Air for a kiosk's condenser enters through an opening 330 mm wide and 290 mm high in a painted steel side wall, and this part covers it from outside. Against the wall's inner face a 30 mm square frame tube crosses the opening's full width, 45 to 75 mm below its top edge. It must leave at least 0.04 m² clear and keep a 12 mm test finger out, since a fan runs behind the coil. Four 4.2 mm tapping screws hold it, on a rectangle 350 mm wide and 310 mm high about the opening's centre; the kiosk stands indoors in public places, the grille comes off for cleaning the coil, and 200 are needed a year.

Slots 9 mm wide stop a 12 mm finger and still pass plenty of air. I lay out 21 columns and 3 rows of upright slots, each 88 mm long with round ends. One slot is 775 mm², so 63 give 0.049 m². The frame tube shuts 30 mm of each slot in the top row, 21 × 30 × 9 = 5670 mm², which leaves 0.043 m² clear, above the 0.04 m² asked.

The columns stand 15 mm apart, which leaves 6 mm bars; the rows leave 8 mm bridges, so no bar is longer than a slot. The field measures 309 × 280 mm and stays inside the opening, so no slot is blocked by the wall.

The plate is 370 × 330 mm, a 20 mm lap all round, with four 5 mm holes in the lap. Flat 1.2 mm DC01, laser-cut and powder coated, needs no tool and no bend. A punched tool would cut faster, but 200 plates a year don't repay it.

The part in CadQuery (millimetres):

```python
"""Inlet grille."""

import cadquery as cq

SKIN = 1.2  # most cabinet sheet
PASS = 5
PANEL_LAP = 20
INLET_Y, INLET_Z = (440, 770), (150, 440)  # condenser air, left side


def length(span):
    return span[1] - span[0]


size = (length(INLET_Y), length(INLET_Z))
grille = (
    cq.Workplane("XY")
    .box(
        size[0] + 2 * PANEL_LAP,
        size[1] + 2 * PANEL_LAP,
        SKIN,
        centered=(True, True, False),
    )
    .edges("|Z")
    .fillet(6)
    .faces(">Z")
    .workplane(origin=(0, 0, 0))
    .rarray(15, 96, 21, 3)
    .slot2D(88, 9, 90)
    .cutThruAll()
    .faces(">Z")
    .workplane(origin=(0, 0, 0))
    .rarray(size[0] + PANEL_LAP, size[1] + PANEL_LAP, 2, 2)
    .hole(PASS)
)

result = grille
```
